- The lower-leg structure of a walking robot; one design for both legs, 200 a year.
- Datum: knee axis, leg's middle.
- Knee: a block 36 mm wide over its bushes turns on a 15 mm pin, whose 20 mm head must lie sunk.
- Knee rod: works a 15 mm pressed pin 21.8 mm behind and 39.4 mm below the axis, on the leg's outer side, with up to 10.8 kN at 41 mm from the middle. Outer face there 36 mm from the middle. The pin goes in from inside the fork, up to a head 17 mm across and 1 mm thick.
- Stop: 2° past straight, the block's tail presses backwards 28 to 42 mm below the axis, with 206 N m.
- Ankle: axis 350 mm below, 15 mm ahead; cross 34 mm wide over its bushes, which need 12 mm bores.
- Two drives, 72 mm across, 100 and 180 mm below, outputs to the rear. Pilot 47 mm, six M3 on 66 mm; cranks turn 7 mm behind the mounting face. Each has a 3 mm clocking pin on the same 66 mm, toward the leg's inner side: 60° from straight down on the upper drive, 120° on the lower.
- Covers: M3 screws pass through to the front one 140 mm below the axis, 28 mm to each side, and 244 mm below in the middle. The rear one also needs M3 threads in the middle, 140 and 222 mm below.

Everything here hangs on the distance and squareness between two forks and two drive seats, so I mill it from one block of 7075.

The drives fill the middle. I make it a channel with a 6 mm back, which leaves 1 mm to the cranks. The side walls are 4 mm at their thinnest and clear each drive by 1.5 mm.

The knee fork is 36.2 mm wide, 0.1 mm of play a side. Its ears are 17.9 mm thick, which gives the rod's pin a long press seat. The rod pushes 14 mm outside the seat's middle, so the seat's edge sees about 230 MPa, well under the 420 or so at which 7075 yields in a block this thick. Both ears have the lever's hole, so one piece serves either leg. Recesses 21 mm wide take the knee pin's head.

A bridge across the fork, 22 mm high and 12 mm deep, is the stop. The tail meets it from 32 to 42 mm below the axis, with 206 / 0.037 = 5.6 kN, which bends it at about 50 MPa. The ankle's ears are 8 mm thick.

CAD program (CadQuery, mm):

```python
"""Shin frame."""

import math
import cadquery as cq

PITCH_Z = 780
KNEE_Z = 430
ANKLE_Z = 80
KNEE_Y = 15  # the knee axis lies behind the leg's line, so that it folds far
CLEAR, CBORE = 3.4, 6.2  # for M3 screws
SUNK = 0.2  # a head lies this far under the face
PILOT, PCD, SCREW, COUNT, PLATE = 47, 66, 3, 6, 6  # an ankle drive's bolted face, and the plate that goes on it
KNEE_SEAT = (17, 0, -135)
ANKLE_SEATS = (-100, -180)  # from the knee
ANKLE_CLOCKS = (60, 120)
KNEE = (KNEE_Y, KNEE_Z - PITCH_Z)  # from the hip pitch axis
KNEE_CRANK, KNEE_EYE, KNEE_LEAD = 45, 13, 25  # crank and lever; their ends; their angle from the line of centres with the leg straight
KNEE_CENTRES = math.hypot(KNEE[0], KNEE[1] - KNEE_SEAT[2])
KNEE_ANGLE = KNEE_LEAD + math.degrees(math.asin(KNEE[0] / KNEE_CENTRES))
KNEE_LEVER = (KNEE_CRANK * math.sin(math.radians(KNEE_ANGLE)), -KNEE_CRANK * math.cos(math.radians(KNEE_ANGLE)))
BRIDGE_T, BRIDGE_TOP = 12, -32  # its front face lies under the knee axis
LEG_FACE, KNUCKLE = 36, 17  # outer face of thigh, crank and shin; half the knee block
KNEE_BUSH_BORE, ROD_BUSH_BORE, ANKLE_BUSH_OD = 15, 15, 12
ANKLE = (-KNEE_Y, ANKLE_Z - KNEE_Z)  # from the knee
CROSS, EAR = 16, 8  # half the ankle cross; a fork's ear
END_PLAY = 0.1  # at each bush
FORK, KNEE_FORK = CROSS + 1 + END_PLAY, KNUCKLE + 1 + END_PLAY
SHIN_POSTS, SHIN_FRONT_POSTS, CALF_POSTS = ((0, -244),), ((-28, -140), (28, -140)), ((0, -140), (0, -222))


def outline(workplane, *corners):
    """A wire that runs anticlockwise round circles (u, v, r); r = 0 is a sharp corner and r < 0 a hollow one."""
    normals = [math.atan2(b[1] - a[1], b[0] - a[0]) - math.acos((a[2] - b[2]) / math.dist(a[:2], b[:2])) for a, b in zip(corners, corners[1:] + corners[:1])]
    on = lambda c, t: (c[0] + c[2] * math.cos(t), c[1] + c[2] * math.sin(t))
    path = workplane.moveTo(*on(corners[0], normals[-1]))
    for k, c in enumerate(corners):
        come, go = normals[k - 1], normals[k]
        way = math.copysign(1, c[2])
        sweep = way * ((way * (go - come)) % math.tau)
        if c[2] and 1e-6 < abs(sweep) < math.tau - 1e-6:
            path = path.threePointArc(on(c, come + sweep / 2), on(c, go))
        path = path.lineTo(*on(corners[(k + 1) % len(corners)], go))
    return path.close()


def both_sides(*corners):
    """Corners of the right half, from the bottom up, followed by their mirror images."""
    return (*corners, *((-u, v, r) for u, v, r in corners[::-1] if u))


def box_of(u0, u1, v0, v1, r=0):
    return (u0 + r, v0 + r, r), (u1 - r, v0 + r, r), (u1 - r, v1 - r, r), (u0 + r, v1 - r, r)


def slab(start, end, *corners):
    """Extrudes an outline, drawn in x and z, along y from start to end."""
    return outline(cq.Workplane("XZ", origin=(0, start, 0)), *corners).extrude(start - end)


KNEE_PIN_SEAT = 29
KNEE_ROOT, ANKLE_ROOT, ROOT_R = -54, ANKLE[1] + 32, 6  # of the shin's two forks


def make_shin_frame():
    """A channel: the knee's ears above, both ankle drives on its back, the ankle's fork below."""
    back, front, half = PLATE, -27, 41.5
    frame = outline(
        cq.Workplane("YZ", origin=(-half, 0, 0)),
        (0, 0, 19), (front + 10, -40, 10), (front + 10, -310, 10), (*ANKLE, 10.5), (ANKLE[0] + 27, -326, -20),
        (back - 20, -250, 20), (back + 8, -61, -8), (*KNEE_LEVER, KNEE_EYE),
    ).extrude(2 * half)
    frame = frame.intersect(slab(-40, 40, *both_sides((FORK + EAR, -370, 0), (FORK + EAR + 30, -300, -30), (half - 30, -215, 30), (half - 20, -88, 20), (LEG_FACE + 20, -56, -20), (LEG_FACE, 30, 0))))

    for start, end in ((-40, 0), (BRIDGE_T, 40)):
        frame = frame.cut(slab(start, end, *box_of(-KNEE_FORK, KNEE_FORK, KNEE_ROOT, 40, ROOT_R)))  # its round corners stay under the rod pin's head
    frame = frame.cut(slab(0, BRIDGE_T, *box_of(-KNEE_FORK, KNEE_FORK, BRIDGE_TOP, 40, ROOT_R)))  # leaves the knee's stop
    frame = frame.cut(slab(-40, 40, *box_of(-FORK, FORK, -380, ANKLE_ROOT, ROOT_R)))
    frame = frame.cut(slab(front, 0, *both_sides((17, -262, 6), (25.5, -214, 12), (25.5, -92, 12), (0, -100, 37.5))))

    # Pilot bore, screw holes and clocking holes of each ankle drive
    for z, clock in zip(ANKLE_SEATS, ANKLE_CLOCKS):
        seat = cq.Workplane("XZ", origin=(0, back, z))
        u, v = PCD / 2 * math.sin(math.radians(clock)), -PCD / 2 * math.cos(math.radians(clock))
        frame = (
            frame.cut(seat.circle(PILOT / 2).extrude(PLATE))
            .cut(seat.polarArray(PCD / 2, 0, 360, COUNT).circle(CLEAR / 2).extrude(PLATE))
            .cut(seat.polarArray(PCD / 2, 0, 360, COUNT).circle(CBORE / 2).extrude(SCREW + SUNK))
            .cut(seat.pushPoints([(-u, v), (u, v)]).circle((SCREW + 0.1) / 2).extrude(PLATE))
        )

    # Pin bores through both ears of each fork
    for (y, z), d, reach in (((0, 0), KNEE_BUSH_BORE, LEG_FACE), (KNEE_LEVER, ROD_BUSH_BORE, LEG_FACE), (ANKLE, ANKLE_BUSH_OD, FORK + EAR)):
        frame = frame.cut(cq.Workplane("YZ", origin=(-reach, y, z)).circle(d / 2).extrude(2 * reach))
    for s in (1, -1):
        frame = frame.cut(cq.Workplane("YZ", origin=(s * KNEE_PIN_SEAT, 0, 0)).circle(21 / 2).extrude(s * (LEG_FACE - KNEE_PIN_SEAT)))

    # Post holes, and the opening above the ankle
    face = cq.Workplane("XZ", origin=(0, back, 0))
    frame = frame.cut(face.pushPoints(SHIN_POSTS + SHIN_FRONT_POSTS).circle(CLEAR / 2).extrude(back))
    frame = frame.cut(face.pushPoints(CALF_POSTS).circle(3 / 2).extrude(back))
    return frame.cut(face.pushPoints([(0, -292)]).circle(14).extrude(back - front))


result = make_shin_frame()
```
